A servo motor drives a robot's lifting screw through a toothed belt, and this is the pulley on the motor. The belt is HTD 5M, 15 mm wide. The ratio is 1:1 to a 40-tooth pulley, which has a flange above the belt only.

Datum: the motor's mounting face, shaft upward. The shaft is 14 mm in diameter with a shoulder at 4 mm and its end at 30 mm. A 5 mm parallel key lies between 9 and 29 mm. The belt runs from 19.5 to 34.5 mm. Screw heads round the shaft reach 14 mm high, about 49 mm from the axis.

Peak torque is 1.9 N m in both directions, at up to 2,840 rpm when the tool lifts and turns together. The pulley must come off for a motor change. 200 a year.

Peak belt pull is only 1.9 N m / 0.032 m = 60 N, so 6061-T6 is strong enough and keeps the inertia low. The blank is turned, then the 40 grooves are milled with rounded tips.

The teeth are 16 mm wide for the 15 mm belt. One 69 mm flange below the belt is enough, since the other pulley guides it above.

A 30 mm hub reaches down to the shaft's shoulder, which sets the height without a spacer. The middle of the belt then lies 27 mm from the motor's face, still over the shaft.

The key carries the torque. Two M4 set screws at right angles hold the pulley in place, one on the key and one on the shaft. Over the keyway the hub still has 5.7 mm of thread.

The part in CadQuery (millimetres):

```python
"""Lift pulley, hub down; z = 0 is the flange's upper face, 19 mm above the motor's mounting face."""

import math
import cadquery as cq

EDGE = 0.5  # lead-in on turned and bored edges
MOTOR_SHAFT = 14
SHOULDER_S = 4
KEY_W = 5
KEYWAY_TO = 9.3
NUT_NOSE = 20
BELT_PITCH = 5
PITCH_LINE = 0.57
RIM = 3
TOOTH_ROOT_R, TOOTH_DEEP, TOOTH_FLANK, TOOTH_TIP_R = 1.6, 2.16, 6, 0.48  # its groove, to ISO 13050
J3_TEETH = 40
DECK = 119
WIDTH = 16
FLANGE = 1.5
HUB_D = 30
SET_SCREW = 4
SET_SCREW_Z = -6


def polar(r, angle):
    return r * math.cos(math.radians(angle)), r * math.sin(math.radians(angle))


SCREW_PULLEY_Z = DECK + NUT_NOSE + 18 - 3
J3_HUB = SCREW_PULLEY_Z - WIDTH - DECK - SHOULDER_S

tip_d = J3_TEETH * BELT_PITCH / math.pi - 2 * PITCH_LINE
rim_d = round(tip_d + 2 * RIM)
hub_r, rim_r, bore_r = HUB_D / 2, rim_d / 2, MOTOR_SHAFT / 2


def toothed(width):
    """Round roots, flanks that open outward, and rounded tips."""
    # The radius at which the centres of the grooves' roots lie
    root_circle = tip_d / 2 - TOOTH_DEEP + TOOTH_ROOT_R
    x, y = polar(TOOTH_ROOT_R, 90 + TOOTH_FLANK)
    u, v = polar(TOOTH_DEEP, TOOTH_FLANK)
    groove = (
        cq.Workplane("XY")
        .moveTo(x, -y)
        .lineTo(x + u, -y - v)
        .lineTo(x + u, y + v)
        .lineTo(x, y)
        .threePointArc((-TOOTH_ROOT_R, 0), (x, -y))
        .close()
        .extrude(width)
        .val()
    )
    grooves = (
        cq.Workplane("XY")
        .polarArray(root_circle, 0, 360, J3_TEETH)
        .eachpoint(lambda loc: groove.moved(loc))
    )
    return (
        cq.Workplane("XY")
        .circle(tip_d / 2)
        .extrude(width)
        .cut(grooves)
        .edges("|Z")
        .filter(lambda e: math.hypot(e.Center().x, e.Center().y) > tip_d / 2 - 0.01)
        .fillet(TOOTH_TIP_R)
    )


# Hub, flange and bore
turned = (
    cq.Workplane("XZ")
    .polyline([
        (hub_r - EDGE, -J3_HUB),
        (hub_r, -J3_HUB + EDGE),
        (hub_r, -FLANGE),
        (rim_r - EDGE, -FLANGE),
        (rim_r, -FLANGE + EDGE),
        (rim_r, WIDTH),
        (bore_r + EDGE, WIDTH),
        (bore_r, WIDTH - EDGE),
        (bore_r, -J3_HUB + EDGE),
        (bore_r + EDGE, -J3_HUB),
    ])
    .close()
    .revolve(360, (0, 0), (0, 1))
)

# Teeth
around_teeth = cq.Workplane("XY").circle(tip_d).extrude(WIDTH).cut(toothed(WIDTH))

keyway = (
    cq.Workplane("XY", origin=(0, 0, -J3_HUB))
    .box(KEYWAY_TO, KEY_W, J3_HUB + WIDTH, centered=(False, True, False))
)

# Set screws, one of them on the key
screw_depth = hub_r - bore_r + 0.5
screw_x = (
    cq.Workplane("YZ", origin=(hub_r, 0, SET_SCREW_Z))
    .circle(SET_SCREW / 2)
    .extrude(-screw_depth)
)
screw_y = (
    cq.Workplane("XZ", origin=(0, hub_r, SET_SCREW_Z))
    .circle(SET_SCREW / 2)
    .extrude(screw_depth)
)

result = turned.cut(around_teeth).cut(keyway).cut(screw_x).cut(screw_y)
```
